The front bumper of a small camera vehicle is a box of three thin plates: one below, one above, one across the front. A post in each front corner joins all three.

- The lower and upper plates are 81 mm apart. Each has one M4 clearance hole at the corner, 7 mm in from the front and side edges.
- The front plate lies against the posts and has two M4 countersunk holes at each post, 17.5 and 63.5 mm above the lower plate.
- The plates' outer corners are rounded 4 mm. The post may not stand out past them.
- A knock on the front can put 500 N on one post at mid-height.
- Plates get bent in hire and must come off with a hex key.
- Make 300 a year.

The holes lie 7 mm from two edges, so a 14 mm square bar fills the corner flush. With 4 mm rounds on its long edges it follows the plates' corners. I saw it from plain 14 mm square 6061-T6 bar, 81 mm long, and mill the four rounds with a corner-rounding cutter: such bar isn't stocked with 4 mm rounds, and 25 m a year is too little for an extrusion of our own. Then it is drilled and tapped in a jig.

Each end has an M4 thread 10 mm deep for the lower and upper plates. Two M4 threads run right through for the front plate. The end hole's drill point stops near 12.7 mm and the cross hole begins at 15.5, so they don't meet.

A 500 N knock at mid-height bends the post with 500 × 81 / 4 = 10,100 N mm. The section there has no holes, and the stress is about 26 MPa. The plates will bend long before the post does, and they come off with a hex key.

The model, in CadQuery:

```python
"""Bumper post."""

import cadquery as cq

PITCH = {2.5: 0.45, 3: 0.5, 4: 0.7, 5: 0.8, 6: 1, 8: 1.25, 10: 1.5}  # ISO coarse threads
POINT = 0.3  # height of a 118 degree drill point over its diameter
FLOOR_Z, PLATE_T, BOX_H = 66, 4, 66
INSIDE_Z = FLOOR_Z + PLATE_T
DECK_Z = INSIDE_Z + BOX_H
PILLAR = 14
BUMPER_Z = 52
BUMPER_T = 3
BUMPER_H = DECK_Z + BUMPER_T - BUMPER_Z
BUMPER_SCREW_Z = 27
BUMPER_ROUND = 4


def blind_tap(d, depth):
    """A blind tapped hole with its core drilled deeper, up from its mouth at the origin."""
    r = d / 2
    core, deeper = r - PITCH[d] / 2, depth + 2.5 * PITCH[d]
    return (
        cq.Workplane("XZ")
        .polyline([(0, 0), (r, 0), (r, depth), (core, depth), (core, deeper), (0, deeper + 2 * core * POINT)])
        .close()
        .revolve(360, (0, 0), (0, 1))
    )


BUMPER_POST_L = BUMPER_H - 2 * BUMPER_T

end_hole = blind_tap(4, 10)
cross_holes = (
    cq.Workplane("XZ")
    .pushPoints([(0, BUMPER_POST_L / 2 + side * (BUMPER_SCREW_Z - 4)) for side in (-1, 1)])
    .circle(4 / 2)
    .extrude(PILLAR / 2, both=True)
)

post = (
    cq.Workplane("XY")
    .box(PILLAR, PILLAR, BUMPER_POST_L, centered=(True, True, False))
    .edges("|Z")
    .fillet(BUMPER_ROUND)
    .cut(end_hole)
    .cut(end_hole.mirror("XY", (0, 0, BUMPER_POST_L / 2)))
    .cut(cross_holes)
)

result = post
```
